- Job: grip carpet and hard floor under a robot vacuum's driven wheel, 88 mm rolling diameter, and climb small edges.
- Load: up to 16 N down and 5.9 N of pull, in both directions.
- Hub (ABS): rim 68 mm across and 15 mm wide. At its mid-plane is a flange 74 mm across and 2.4 mm thick, with eighteen round notches of 2 mm radius in its edge. The tyre must hold on this without slipping.
- Room, from the hub's mid-plane: 10 mm toward the motor and 8.5 mm toward the gearbox; 45.5 mm from the axle.
- Surroundings: household dust, hair, indoor floors.

200,000 a year are needed, with no hand fitting.

No hand fitting rules out a stretched-on rubber ring, so TPE is injected round the hub. It closes over the flange and fills the notches, which lock it sideways and in rotation even if the bond to the ABS is poor.

The tyre is as wide as the rim, 15 mm. The tread is about 81 mm across, which leaves over 3 mm of soft material above the flange. Lugs 3.5 mm high bring it to 88 mm and give an edge to bite on carpet and door sills. They taper from 8.6 mm at the root to 2.4 mm at the tip, which stiffens them against folding.

There are two rows of twenty, staggered by half a pitch. A lug meets the floor every 276 / 40 = 6.9 mm, which runs more smoothly than one row. The stagger also suits the mould. It parts at mid-width, where the tread is widest, and each half forms one row with 2° of draft.

The model, in CadQuery:

```python
"""Tyre. The axle is the z axis, with +z toward the gearbox; the hub's mid-plane lies at z = 39.5."""

from math import radians, tan
import cadquery as cq

RIB_DRAFT = 0.7
WHEEL_D, TREAD_D, RIM_D = 88, 81, 68
TYRE_FOOT, TYRE_WIDTH, TYRE_DRAFT = 32, 15, 2
TYRE_TOP, TYRE_MIDDLE = TYRE_FOOT + TYRE_WIDTH, TYRE_FOOT + TYRE_WIDTH / 2
TREAD_LUGS, TREAD_LUG_ROOT, TREAD_LUG_TIP, TREAD_LUG_R = 20, 8.6, 2.4, 1
HUB_RIBS = 18
FLANGE_D, FLANGE_THICKNESS, FLANGE_NOTCH = 74, 2.4, 3  # keys the tyre
TYRE_MARK_R, TYRE_MARK_D, TYRE_MARK_DEPTH, TYRE_MARK_ANGLE = 37.2, 5.2, 0.15, 11.5  # two ejector pads


def make_flange():
    """The hub's notched flange, which leaves its groove in the tyre."""
    foot = cq.Workplane("XY", origin=(0, 0, TYRE_MIDDLE - FLANGE_THICKNESS / 2))
    notches = (
        foot.polarArray(FLANGE_D / 2, 180 / HUB_RIBS, 360, HUB_RIBS)
        .circle(FLANGE_NOTCH / 2 + 0.5)
        .extrude(FLANGE_THICKNESS)
    )
    return foot.circle(FLANGE_D / 2).extrude(FLANGE_THICKNESS).cut(notches)


def make_lug():
    """A lug of the upper row, narrowing from the tyre's middle to its top."""
    grow = TYRE_WIDTH / 2 * tan(radians(TYRE_DRAFT))
    root, tip = TREAD_D / 2 - 0.8, WHEEL_D / 2 + grow / 2
    plan = (
        cq.Sketch()
        .polygon([
            (root, -TREAD_LUG_ROOT / 2 - 0.6),
            (tip, -TREAD_LUG_TIP / 2),
            (tip, TREAD_LUG_TIP / 2),
            (root, TREAD_LUG_ROOT / 2 + 0.6),
            (root - 2, 0),
            (root, -TREAD_LUG_ROOT / 2 - 0.6),
        ])
        .vertices(">X")
        .fillet(TREAD_LUG_R)
    )
    return (
        cq.Workplane("XY", origin=(0, 0, TYRE_MIDDLE))
        .placeSketch(plan)
        .extrude(TYRE_WIDTH / 2, taper=TYRE_DRAFT)
    )


def make_tyre():
    grow = TYRE_WIDTH / 2 * tan(radians(TYRE_DRAFT))  # the tread is widest at its middle
    seat = RIM_D / 2 + 0.1
    seat_end = seat - TYRE_WIDTH / 2 * tan(radians(RIB_DRAFT))
    tyre = (
        cq.Workplane("XZ")
        .polyline([
            (seat_end, TYRE_FOOT),
            (TREAD_D / 2, TYRE_FOOT),
            (TREAD_D / 2 + grow, TYRE_MIDDLE),
            (TREAD_D / 2, TYRE_TOP),
            (seat_end, TYRE_TOP),
            (seat, TYRE_MIDDLE),
        ])
        .close()
        .revolve(360, (0, 0), (0, 1))
    )

    upper = make_lug()
    lower = upper.mirror("XY", (0, 0, TYRE_MIDDLE))
    for k in range(2 * TREAD_LUGS):  # two staggered rows
        lug = lower if k % 2 else upper
        tyre = tyre.union(lug.rotate((0, 0, 0), (0, 0, 1), k * 180 / TREAD_LUGS))

    tyre = tyre.cut(make_flange())

    mark = cq.Solid.makeCone(
        TYRE_MARK_D / 2,
        TYRE_MARK_D / 2 - TYRE_MARK_DEPTH * tan(radians(30)),
        TYRE_MARK_DEPTH,
        cq.Vector(0, 0, 0),
        cq.Vector(0, 0, -1),
    )
    marks = (
        cq.Workplane("XY", origin=(0, 0, TYRE_TOP))
        .polarArray(TYRE_MARK_R, TYRE_MARK_ANGLE, 360, 2)
        .eachpoint(lambda loc: mark.moved(loc), True)
    )
    return tyre.cut(marks)


result = make_tyre()
```
